This ring surrounds the propeller of a small underwater thruster and carries the whole thruster on its bracket. Datum: shaft axis, z toward the tail from the middle of the bracket's bore; angles from the bracket's side.

- Propeller 76 mm across; its tips stay within z -8 to 1.
- Bracket: a bore of 97.4 mm, 44 long, with a flat 46.5 mm from the axis. Four M3 screws on a 19 mm square, centred at z 4.5.
- Motor carrier: four arms with 7 mm round ends at radius 42, z -16, at 0°, 90°, 180° and 270°. They enter from the intake and take 2.9 mm screws from outside.
- Tail cone: four feet, 9 mm wide, standing at z 9, at 45° and every 90° on. M2.5 screws at radius 44.2 hold the feet at 45° and 225°. It comes off often.
- Thrust 50 N, either way; sea water.
- 80 a year.

Three neighbours meet in one ring, with pockets facing three ways. Sintered PA12 gives all of that without machining, and doesn't corrode.

The bore is 78 mm, which leaves 1 mm at the blade tips, and is straight from z -12 to 4, where they sweep. Ahead of that it flares to 93 mm for the intake; behind, it opens gently. The outside is 96.2 mm, to slide into the bracket, with a flat for the pad. From flat to back the ring measures 94.6 mm and the bracket's bore 95.2 mm, which leaves 0.6 mm of play. Both are sintered and can stray by 0.29 mm each over that length, 0.58 mm together: an outside of 97 mm would leave only 0.2 mm, and the ring could jam.

The arms' pockets are 7.3 mm wide and open toward the intake, for the motor to slide in as a unit. Their floors lie at radius 42.3, which is 0.3 mm past the arms' ends and leaves 1.7 mm of wall under the screws' heads. Across 84 mm two sintered parts can stray by 0.25 mm each: floors at radius 42 would leave no play, and the motor could jam, while these leave 0.6 mm. The pockets' sides, 0.15 mm from the arms, keep the motor centred. The feet lie in notches 9.5 mm wide, so they slip in with 0.25 mm a side.

The cone's two screws and the four pad screws go into brass inserts, as threads in nylon would wear.

The part in CadQuery (millimetres):

```python
"""Duct."""

import cadquery as cq

SIDES = (1, -1)
TAPPING_CLEAR = 3.2
TAPPING_SINK = 6.2
DUCT_R, DUCT_BORE_R, DUCT_HALF = 48.1, 39, 22  # from flat to back, 0.6 of play in the bracket, as both are sintered
STRUT_ANGLE, STRUT_FOOT, STRUT_FLOOR = 45, 9, 9  # the tail cone's struts end in feet, which lie in notches of the duct
TAIL_SCREW_R = 44.2
PAD_FLAT = 46.5
PAD_SQUARE = 19
PAD_MIDDLE = 4.5
PAD_HOLES = [(a * PAD_SQUARE / 2, PAD_MIDDLE + b * PAD_SQUARE / 2) for a in SIDES for b in SIDES]
ARM_Z = -16
ARM_END = 42
ARM_PLAY = 0.3  # between each arm's end and its pocket's floor, as both parts are sintered
ARM_SEAT = 44
ARM_BOSS_D = 7


def insert_holes(places, d, long):
    """Holes for heat-set inserts, with room for the screw's tip."""
    return places.circle((d + 1) / 2).extrude(-(long + 1.5))


def nozzle_section():
    return (
        cq.Workplane("XZ")
        .moveTo(DUCT_R, 1.5 - DUCT_HALF)
        .lineTo(DUCT_R, DUCT_HALF - 3)
        .radiusArc((DUCT_R - 3, DUCT_HALF), -3)
        .lineTo(42.5, DUCT_HALF)
        .radiusArc((41, DUCT_HALF - 1.5), -1.5)
        .lineTo(DUCT_BORE_R, 4)
        .lineTo(DUCT_BORE_R, -12)
        .radiusArc((DUCT_R - 1.5, -DUCT_HALF), -11)
        .close()
    )


def strut_feet(wide):
    """In plan, where the four feet of the tail cone lie in the nozzle's rim."""
    return (
        cq.Workplane("XY", origin=(0, 0, STRUT_FLOOR))
        .polarArray(TAIL_SCREW_R, STRUT_ANGLE, 360, 4)
        .rect(14, wide)
    )


tail_screws = cq.Workplane("XY", origin=(0, 0, STRUT_FLOOR)).polarArray(TAIL_SCREW_R, STRUT_ANGLE, 360, 2)
pad_screws = cq.Workplane("YZ", origin=(PAD_FLAT, 0, 0)).pushPoints(PAD_HOLES)

duct = (
    nozzle_section()
    .revolve(360, (0, 0, 0), (0, 1, 0))
    .cut(strut_feet(STRUT_FOOT + 0.5).extrude(DUCT_HALF))
    .cut(insert_holes(tail_screws, 2.5, 4))
    .cut(cq.Workplane("XY", origin=(PAD_FLAT, 0, 0)).box(10, 40, 60, centered=(False, True, True)))
)

# pockets for the ends of the base's arms
pocket = (
    cq.Workplane("YZ", origin=(ARM_END + ARM_PLAY, 0, ARM_Z - 5))
    .slot2D(10 + ARM_BOSS_D + 0.3, ARM_BOSS_D + 0.3, 90)
    .extrude(-5)
)
arm_seat = cq.Workplane("YZ", origin=(ARM_SEAT, 0, ARM_Z))
arm_screw = arm_seat.circle(TAPPING_CLEAR / 2).extrude(-3)
arm_sink = arm_seat.circle(TAPPING_SINK / 2).extrude(6)
for k in range(4):
    for tool in (pocket, arm_screw, arm_sink):
        duct = duct.cut(tool.rotate((0, 0, 0), (0, 0, 1), 90 * k))

duct = duct.cut(insert_holes(pad_screws, 3, 4))

result = duct
```
